We need a cover for the left side wall of a rover's body, to keep out rain and dust. It lies on the wall's flat outer face, on a bead of sealant. Datum: ground under the drive axle, y forward, z up.

Openings to cover (y; z): -10 to 45; 255 to 385. -128 to -22; 338 to 385. -86 to -22; 255 to 298. -350 to -155; 354 to 385. -400 to -160; 234 to 322. The wall is the same on both sides, so small holes that only the right side uses stand open here and must be covered too: 5.5 mm at (-303, 339), (-279, 339), (-255, 339), (-231, 339), (-28, 315), (-138, 220), and 8.2 mm at (-161, 226).

M6 threads in the wall: (61, 385), (-141, 385), (-366, 385), (61, 267), (-281, 220), (-440, 220). A wheel guard is screwed on over the cover, by M5 at (-42, 315), (-70, 315), (-105, 282).

The wall ends at y 80, at z 405, and at a rear edge that runs from (-396, 405) to (-476, 186). Screw heads stand along z 198, up to z 202. A drive bracket fills y -80 to 83 up to z 242. 100 a year.

Nothing here needs depth, so the cover is a flat sheet: 5052-H32, 1.5 mm, laser-cut and powder-coated. It needs no bends and no tool.

The outline follows the wall, set back from its edges. It starts at z 209, 7 mm above the row of screw heads. Ahead of y -84 it steps up to z 244, 2 mm over the drive bracket. Inside that outline each of the five large openings keeps at least 11 mm of overlap, and each small hole at least 8 mm, which is the land for the sealant.

The M6 screws pass through 6.6 mm holes. The guard's three M5 screws also get 6.6 mm, because the cover can shift by 0.3 mm on its M6 screws, and 5.5 mm holes would allow only 0.25 mm. All corners are rounded by 2 mm.

The part in CadQuery (millimetres):

```python
"""Left panel. Its x is the rover's y, its y the height; the right one carries the handle."""

import math
import cadquery as cq

CLEARANCE = {3: 3.4, 4: 4.5, 5: 5.5, 6: 6.6, 8: 9}  # screw: its hole
OVERSIZE = {4: 5.5, 5: 6.6}  # its wider hole, where 0.25 mm of play to each side is too little
FRONT_Y = 80
TOP_Z = 405
REAR_TOP_Y, REAR_SLOPE = -396, 20
PANEL_T = 1.5
PANEL_BOTTOM_Z, PANEL_TOP_Z, PANEL_INSET = 209, 398, 6
SIDE_PANEL_HOLES = [(61, 385), (-141, 385), (-366, 385), (61, 267), (-281, 220), (-440, 220)]
RISER_Y = -80
BRACKET_TOP_Z = 242
TYRE_R = 158
GUARD_TOP_Z = 331
GUARD_SLOPE = 28
GUARD_REACH = 167
GUARD_TOP_HOLES, GUARD_SLOPE_HOLE, GUARD_HOLE_IN = (-42, -70), 60, 16  # 4.5 and more beyond the tread; the lip below them bears on the panel


def polar(r, degrees, centre=(0, 0)):
    return centre[0] + r * math.cos(math.radians(degrees)), centre[1] + r * math.sin(math.radians(degrees))


def slope_y(z, inside=0):
    """y of the frame's sloping rear face, or of a plane that far inside it."""
    return REAR_TOP_Y - (TOP_Z - z) * math.tan(math.radians(REAR_SLOPE)) + inside / math.cos(math.radians(REAR_SLOPE))


def guard_yz(w, inside=0):
    """y and z of a point on the guard's sloping face, or that far inside it."""
    return polar(w, 90 - GUARD_SLOPE, polar(GUARD_REACH - inside, 180 - GUARD_SLOPE, (0, TYRE_R)))


GUARD_HOLES = [(y, GUARD_TOP_Z - GUARD_HOLE_IN) for y in GUARD_TOP_HOLES] + [guard_yz(GUARD_SLOPE_HOLE, GUARD_HOLE_IN)]

front, notch, inset = FRONT_Y - PANEL_INSET, RISER_Y - 4, PANEL_INSET + 2
panel = (
    cq.Workplane("XY")
    .polyline([
        (slope_y(PANEL_BOTTOM_Z, inset), PANEL_BOTTOM_Z),
        (notch, PANEL_BOTTOM_Z),
        (notch, BRACKET_TOP_Z + 2),
        (front, BRACKET_TOP_Z + 2),
        (front, PANEL_TOP_Z),
        (slope_y(PANEL_TOP_Z, inset), PANEL_TOP_Z),
    ])
    .close()
    .extrude(PANEL_T)
    .edges("|Z")
    .fillet(2)
)
for points, d in ((SIDE_PANEL_HOLES, CLEARANCE[6]), (GUARD_HOLES, OVERSIZE[5])):
    panel = panel.cut(cq.Workplane("XY").pushPoints(points).circle(d / 2).extrude(PANEL_T))

result = panel
```
